- Service cover for the shoulder of a white robot arm that works beside people. It continues the casting's rounded skin.
- Datum: the crossing of the vertical base axis and the level shoulder axis. The casting's seat is a flat 19 mm out along the shoulder axis. From 57 mm below the datum it slopes outward at 45°.
- At the seat the head's skin has a radius of 55.4 mm and runs down into a column about 100 mm wide.
- M3 threads in the seat, across and up from the datum, to about 0.5 mm: (±39.7, 31), (±49, −11.3), (±45, −47).
- Foam gasket on the seat, 1.5 mm free, to be squeezed to 1 mm.
- Wires behind it stand out to about 46 mm from the datum, 30 mm off the shoulder axis.
- Knocks, wiping, coolant splashes; IP54. 800 a year.

This is a double-curved shell that must match a painted casting, clear the wires and squeeze a soft gasket by a set amount. I mould it in PC-ABS, which stands knocks and is white right through. The wall is 2.4 mm.

The head ends 55.5 mm out, with a 39 mm edge radius. The wires come nearest 30 mm off the shoulder axis, where the rounded inside still clears them by about 4 mm. The same radius makes the head's sides lean about 5° at the seat, so they leave the mould without added draft.

Tightening screws on foam alone would crush it unevenly. Round each screw a 5.4 mm collar reaches down to the casting and stops the cover with the gasket at 1 mm. The heads sit on 3 mm feet at the bottom of 6.6 mm grooves. The grooves open through the skin and widen by 1° a side, so they form in the same pull as the shell and need no slides.

CAD program (CadQuery, mm):

```python
"""Shoulder cover. The origin lies on the shoulder axis in the casting's seat, 19 mm out from the datum; X points down and Z outward."""

import math
import cadquery as cq

SHOULDER_HEIGHT = 328
GASKET = 1
COVER_WALL = 2.4
J1_HEIGHT, J1_R = 108, 54
J1_FACE = J1_HEIGHT - SHOULDER_HEIGHT
J2_FACE, J2_R = -56, 55
NECK = [(-240, 55.3, 55.3), (J1_FACE, J1_R, J1_R), (-160, 50, 50), (-105, 48, 48), (-55, 51, 50), (-10, 52, 51)]  # z, half sizes in x and y
HEAD_R, HEAD_END, HEAD_EDGE = 55.5, 55.5, 39


def through(rows):
    """A smooth curve through rows (place, size, ...) that never overshoots them."""
    places = [r[0] for r in rows]
    rates = [[(v - u) / (b[0] - a[0]) for u, v in zip(a[1:], b[1:])] for a, b in zip(rows, rows[1:])]
    slopes = [rates[0], *([2 * p * q / (p + q) if p * q > 0 else 0 for p, q in zip(a, b)] for a, b in zip(rates, rates[1:])), rates[-1]]

    def sizes(s):
        k = min(max(sum(place <= s for place in places) - 1, 0), len(rows) - 2)
        h = places[k + 1] - places[k]
        t = min(max((s - places[k]) / h, 0), 1)
        return [a + (b - a) * t * t * (3 - 2 * t) + h * t * (1 - t) * (p * (1 - t) - q * t) for a, b, p, q in zip(rows[k][1:], rows[k + 1][1:], slopes[k], slopes[k + 1])]

    return sizes


def ease(s, s0, a, s1, b):
    t = min(max((s - s0) / (s1 - s0), 0), 1)
    return a + (b - a) * t * t * (3 - 2 * t)


def rounded(side, end, edge):
    """Distance from a barrel whose end has an edge radius."""
    return math.hypot(max(side + edge, 0), max(end + edge, 0)) + min(max(side, end) + edge, 0) - edge


def outward(form, x, y, z):
    d = form(x, y, z)
    n = (form(x + 0.01, y, z) - d, form(x, y + 0.01, z) - d, form(x, y, z + 0.01) - d)
    return [v / (math.hypot(*n) or 1) for v in n]


def blended(first, second, radius, *p):
    """Distance from two forms joined by a fillet."""
    a, b = radius - first(*p), radius - second(*p)
    if min(a, b) > 0:
        c = min(sum(u * v for u, v in zip(outward(first, *p), outward(second, *p))), 0.9999)
        if a > c * b and b > c * a:
            return radius - math.sqrt((a * a + b * b - 2 * a * b * c) / (1 - c * c))
    return radius - max(a, b)


neck = through(NECK)


def shoulder_form(x, y, z):
    def column(x, y, z):
        a, b = neck(z)
        return (math.hypot(x / a, y / b, max(z + 10, 0) / 40) - 1) * b

    def head(x, y, z):
        return rounded(math.hypot(x, z) - ease(y, J2_FACE, J2_R, 10, HEAD_R), y - HEAD_END, HEAD_EDGE)

    return blended(column, head, ease(y, -50, 5, 20, 80), x, y, z)


SECTIONS = [*((0, -56, z, 56, z) for z in (-232, -200, -168, -136)), (0, -56, -106, 56, -104), (0, -56, -82, 60, -72), (0, -56, -68, 62, -38), (0, -56, -62, 62, -2),
            (0, -56, -60, 52, 34), (0, -56, -60, 24, 58), (0, -56, -60, -10, 60), (0, -57, -60, -40, 60), (0, -60, -60, -60, 60), (0, -68, -60, -68, 60)]


def outline(form, x, y0, z0, y1, z1, count=48):
    """Points on the skin round one section."""
    points = []
    for turn in (math.tau * (k / count + 1 / 3) for k in range(count)):
        line = [(x, 50 * math.sin(turn)), ((y0 + y1) / 2, (y0 - y1) / 2 * math.cos(turn)), ((z0 + z1) / 2, (z0 - z1) / 2 * math.cos(turn))]
        inside, outside = 0, 0.5
        while form(*(m + r * outside for m, r in line)) < 0:
            inside, outside = outside, outside + 0.1
        for _ in range(13):
            t = (inside + outside) / 2
            inside, outside = (t, outside) if form(*(m + r * t for m, r in line)) < 0 else (inside, t)
        points.append([m + r * t for m, r in line])
    return points


def sections(form, rows):
    """Sections at even steps along the skin: points, each with the way outward there."""
    count = 4 * max(len(rows), 20)
    for _ in range(3):
        rows = [rows[0], *([u + (v - u) * t for u, v in zip(a, b)] for a, b in zip(rows, rows[1:]) for t in (0.25, 0.75)), rows[-1]]
    lines = []
    for line in zip(*(outline(form, *row) for row in rows)):
        run = [0]
        for a, b in zip(line, line[1:]):
            run.append(run[-1] + math.dist(a, b) + 0.5)
        curve = through([(s, *p) for s, p in zip(run, line)])
        lines.append([curve(run[-1] * k / count) for k in (0, 0.2, 0.5, *range(1, count), count - 0.5, count - 0.2, count)])
    return [[(cq.Vector(*p), cq.Vector(*outward(form, *p))) for p in points] for points in zip(*lines)]


def sculpted(skins, wall=0):
    """The link's outer body, or with a wall the room inside it."""
    wires = []
    for k, skin in enumerate(skins):
        points, half = [p - n * wall for p, n in skin], len(skin) // 2
        if k in (0, len(skins) - 1):
            a, b, c = (p for p, _ in skin[:: len(skin) // 3])
            normal = (b - a).cross(c - a).normalized()
            points = [p - normal * (p - a).dot(normal) for p in points]
        loop = points * 2
        ways = [((loop[i + 1] - loop[i - 1]) * 8 - loop[i + 2] + loop[i - 2]) * (1 / 12) for i in (0, half, 0)]
        wires.append(cq.Wire.assembleEdges([
            cq.Edge.makeSpline(loop[i * half : (i + 1) * half + 1], tangents=ways[i : i + 2], parameters=list(range(half + 1)), scale=False)
            for i in (0, 1)
        ]))
    return cq.Solid.makeLoft(wires)


CLEAR = {3: 3.4}


def tongue(d, length, z0, z1, draft):
    """A slot's shape from the origin along X, wider by its draft at z1."""
    wide = d + 2 * (z1 - z0) * math.tan(math.radians(draft))
    return (
        cq.Workplane("XY", origin=(length / 2, 0, z0))
        .slot2D(length + d, d)
        .workplane(offset=z1 - z0)
        .slot2D(length + wide, wide)
        .loft(ruled=True)
        .val()
    )


SCREW_INSET = 5
GROOVE_D = 6.6
COVER_FOOT = 3
STOP_D = 5.4

# The cover's seat: flat in its plane, and rising at 45 degrees from X = SLOPE
SEAT = cq.Plane((0, 19, 0), (0, 0, -1), (0, 1, 0))
SLOPE = 57


def screw_place(x, z, angle):
    """Each screw stands at the rim, on a line from (x, z) at an angle from the link's X toward its Z."""
    p = cq.Vector(x, SEAT.origin.y, z)
    step = cq.Vector(0.1 * math.cos(math.radians(angle)), 0, 0.1 * math.sin(math.radians(angle)))
    while shoulder_form(*p.toTuple()) < -SCREW_INSET:
        p = p + step
    at = SEAT.toLocalCoords(p)
    out = SEAT.toLocalCoords(p + cq.Vector(*outward(shoulder_form, *p.toTuple())))
    return cq.Location((round(at.x, 1), round(at.y, 1), 0), (0, 0, 1), math.degrees(math.atan2(out.y - at.y, out.x - at.x)))


screws = [screw_place(*s) for s in [(0, 0, a) for a in (38, 142, -13, 193)] + [(0, -47, a) for a in (0, 180)]]

# The outside of the cover and the room inside it, in its seat's plane
skins = sections(shoulder_form, SECTIONS)
to_seat = cq.Location(SEAT).inverse
outside = cq.Workplane(obj=sculpted(skins).moved(to_seat))
inside = cq.Workplane(obj=sculpted(skins, COVER_WALL).moved(to_seat))

foot, hole = GASKET + COVER_FOOT, CLEAR[3] / 2
groove = tongue(GROOVE_D, 14, foot, 70, 1)
wall = tongue(GROOVE_D + 3.4, 14, -6, 70, 1)
pin = (
    cq.Workplane("XZ")
    .polyline([(0, -1), (hole, -1), (hole + 0.2, foot + 11), (0, foot + 11)])
    .close()
    .revolve(360, (0, 0, 0), (0, 1, 0))
    .val()
)
stop = cq.Workplane("XY").circle(STOP_D / 2).extrude(2 * GASKET).val()

# All on the cover's side of the seat
slope_foot = SLOPE - GASKET * (math.sqrt(2) - 1)
side = (
    cq.Workplane("XZ")
    .polyline([(-150, GASKET), (slope_foot, GASKET), (slope_foot + 200, GASKET + 200), (-150, GASKET + 200)])
    .close()
    .extrude(150, both=True)
)

for at in screws:
    outside = outside.cut(groove.moved(at))
    inside = inside.cut(wall.moved(at))
    side = side.union(stop.moved(at))
for at in screws:
    outside = outside.cut(pin.moved(at))

result = outside.intersect(side).cut(inside)
```
